- Ties the two long beams of a 6 m machine bed together, and carries the deck between them.
- Datum: the beams' lower faces. The beams are steel hollow section, 152.4 mm high, with corners rounded to 9.5 mm and inner faces 696.8 mm apart.
- The deck is 3 mm steel plate whose underside lies 76.2 mm above the datum. Two plates may meet on one tie, and ties stand about 966 mm apart.
- Nothing may hang below the datum.
- Load: a person with a tool box, taken as 2 kN in the middle, and the beams' tendency to twist under their rails.
- Workshop floor: dust, spatter, damp.
- Five in each bed, 200 a year.

The tie fills the height between the beams' lower faces and the deck, so a 76.2 mm square section sets the deck level by itself, with no packing. Its flat top is wide enough for two deck plates to meet on it and be welded.

I choose a closed section because it also resists twisting, which helps keep one beam from tilting lengthwise against the other. The tie's stiffness in bending keeps the beams upright, as a beam that twists under its rail bends the tie. With a 6.35 mm wall the section modulus is about 36,000 mm³. 2 kN in the middle of 0.7 m gives 350 N m, or about 10 MPa. The wall is thus far from its limit, and is thick enough to weld to the beams without burning through.

The piece is S235 hollow section, sawn square to 696.8 mm. The saw cut sets the beams' spacing, so there are no holes or other machining. Under the beams' rounded corners the tie's lower wall faces a groove, about 0.5 mm wide at its root and 9.5 mm at the datum. It is filled with weld, flush with the datum. It is painted with the finished bed.

CAD program (OpenSCAD, mm):

```openscad
// Bed tie. It runs along x from beam to beam; z = 0 is the middle of its section, 38.1 above the beams' lower faces.

$fn = 96;

TUBE_WALL = 6.35;
BEAM_W = 101.6;
TIE = 76.2;
BED_W = 900;

bed_wide = BED_W;
wide = TIE;
high = TIE;
long = bed_wide - 2 * BEAM_W;
wall = TUBE_WALL;
corner = 1.5 * TUBE_WALL;
eps = 0.01;

module oblong(wide, high, radius) {
    offset(r = radius)
        square([wide - 2 * radius, high - 2 * radius], center = true);
}

// Extrudes a profile (y, z) along x.
module prism(start, end) {
    translate([start, 0, 0])
        rotate([90, 0, 90])
            linear_extrude(height = end - start)
                children();
}

difference() {
    prism(0, long)
        oblong(wide, high, corner);
    prism(-eps, long + eps)
        oblong(wide - 2 * wall, high - 2 * wall, corner - wall);
}
```
